An air union hangs on a rotating stem by a ball bearing, and something must keep it from being pushed off. Design that piece. It is fixed to the union and stands still.

Datum: the union's front face, flush with the bearing's outer ring, 42 mm in diameter. The inner ring, up to 27 mm, turns, and so does the stem's 25 mm shoulder that passes through your part. At 7 mm from the datum runs the floor of a rotating recess, 91 mm wide. Three M4 screws come through the union from behind, on a 61 mm circle at 90, 210 and 330 degrees, and stand 4 mm out of its face. No tool can get in from the front.

Air pressure and a spring together push with 200 N. Grease inside, oil mist outside. Quantity: 40 a year.

The screws arrive from behind and nobody can reach the front, so the threads must be in this piece. It is a C45 ring with three M4 holes tapped right through. At 5 mm thick it takes the whole 4 mm of screw and stays 2 mm from the rotating floor. Each screw carries 67 N, or under 8 MPa.

Its flat rear face laps the bearing's outer ring between 36 and 42 mm in diameter. Inside 36 mm the face is set back 1 mm, which keeps it off the turning inner ring. The 26 mm bore clears the stem's shoulder by 0.5 mm all round and closes most of the way out for grease.

An outside diameter of 72 mm leaves 3.5 mm beyond the screw holes. The ring is turned from a slice of bar, then drilled and tapped.

The part in build123d (millimetres):

```python
"""Bearing retainer."""

from build123d import *

EDGE = 0.5  # broken edge
LEAD = 1  # set-back of the rear face, and the bore's play on the diameter
RETAINER_SCREW = (4, 20)
UNION_BOSS_D = 61
LUG_ANGLES = (90, 210, 330)
GREASE_ROOM_D = 36
RETAINER_D, RETAINER_T = 72, 5
STEM_SHOULDER_D = 25


def half_section(*corners):
    """Half the section of a turned piece. A corner is (diameter, z); a third value chamfers it or, if negative, rounds it."""
    with BuildSketch(Plane.XZ) as section:
        Polygon(*[(d / 2, z) for d, z, *_ in corners], align=None)
        for d, z, size in (corner for corner in corners if len(corner) == 3):
            corner = section.vertices().sort_by_distance((d / 2, z, 0))[0]
            chamfer(corner, size) if size > 0 else fillet(corner, -size)
    return section.sketch


def on_circle(d, angles, z, way=Location()):
    """Places on a bolt circle."""
    return [Rot(0, 0, angle) * Pos(d / 2, 0, z) * way for angle in angles]


with BuildPart() as retainer:
    revolve(half_section(
        (GREASE_ROOM_D, 0), (RETAINER_D, 0, EDGE), (RETAINER_D, RETAINER_T, EDGE), (STEM_SHOULDER_D + LEAD, RETAINER_T), (STEM_SHOULDER_D + LEAD, LEAD),
        (GREASE_ROOM_D, LEAD)), Axis.Z)
    with Locations(*on_circle(UNION_BOSS_D, LUG_ANGLES, 0)):
        Hole(RETAINER_SCREW[0] / 2)

result = retainer.part
```
